- Hangs a spray head's upright tube under a drone's arm.
- Above: a flat foot, 38 mm wide, with four M3 threads on a 29 mm square, 5 mm deep. Datum: the square's centre on the foot's underside.
- At the centre, three thin leads come down through a rubber sleeve whose rim is 12.2 mm across and 1.5 mm thick. They go on inside the tube.
- Below: an aluminium tube, 20 mm outside and 18 mm inside, on the same axis, its top 4 mm under the foot.
- A 6 mm hose passes upright, 31 mm from the axis. It leaves the foot through a rubber sleeve with the same rim.
- Load: a 50 N sideways knock, 270 mm below the foot.
- The screws must be reached from below with the tube in place.
- Pesticide, rain, washing. 600 a year.

A knock puts 50 x 0.27 = 13.5 N m into the joint, so the tube needs a deep socket and the screws a wide stance.

I turn a spool from 6061-T6, 50 mm across and 20 mm high, which stays 3 mm clear of the hose. The rim of the hose's sleeve comes to 31 - 6.1 = 24.9 mm from the axis, so the upper flange laps it by 0.1 mm; the soft rim is pressed aside as the mount goes up. The tube is bonded 16 mm deep in a 20.1 mm bore, against a step 4 mm under the foot. Above the step a 16 mm hole clears the rubber sleeve and lets the leads through.

The screws hold only the 4 mm upper flange. The body is necked to 30 mm behind them, and 6.5 mm holes in the lower flange pass head and key, so the mount can be fitted with its tube already bonded in. Spread over the 29 mm square, the knock pulls each of two screws with about 230 N, which M3 carries. The spool is tumbled and anodised.

CAD program (CadQuery, mm):

```python
"""Stalk mount."""

import cadquery as cq

CLAMP_FOOT = -42
SPOOL_D, SPOOL_H, SPOOL_SCREWS = 50, 20, [(x, y) for x in (-14.5, 14.5) for y in (-14.5, 14.5)]
STALK_D = 20
STALK_TOP = -46

SPOOL_WAIST, SPOOL_FLANGE = 15, 4
SPOOL_INSIDE = [
    (STALK_D / 2 + 0.55, -SPOOL_H),
    (STALK_D / 2 + 0.05, 0.5 - SPOOL_H),
    (STALK_D / 2 + 0.05, STALK_TOP - CLAMP_FOOT),
    (8, STALK_TOP - CLAMP_FOOT),
    (8, 0),
]

r, t = SPOOL_D / 2, SPOOL_FLANGE
spool = (
    cq.Workplane("XZ")
    .polyline([(r, 0), (r, -t), (SPOOL_WAIST, -t), (SPOOL_WAIST, t - SPOOL_H), (r, t - SPOOL_H), (r, -SPOOL_H), *SPOOL_INSIDE])
    .close()
    .revolve(360, (0, 0, 0), (0, 1, 0))
)

# heads and key pass the lower flange
screw_holes = cq.Workplane("XY").pushPoints(SPOOL_SCREWS).circle(3.6 / 2).extrude(-SPOOL_FLANGE)
head_holes = cq.Workplane("XY", origin=(0, 0, -SPOOL_H)).pushPoints(SPOOL_SCREWS).circle(6.5 / 2).extrude(SPOOL_FLANGE)

result = spool.cut(screw_holes).cut(head_holes)
```
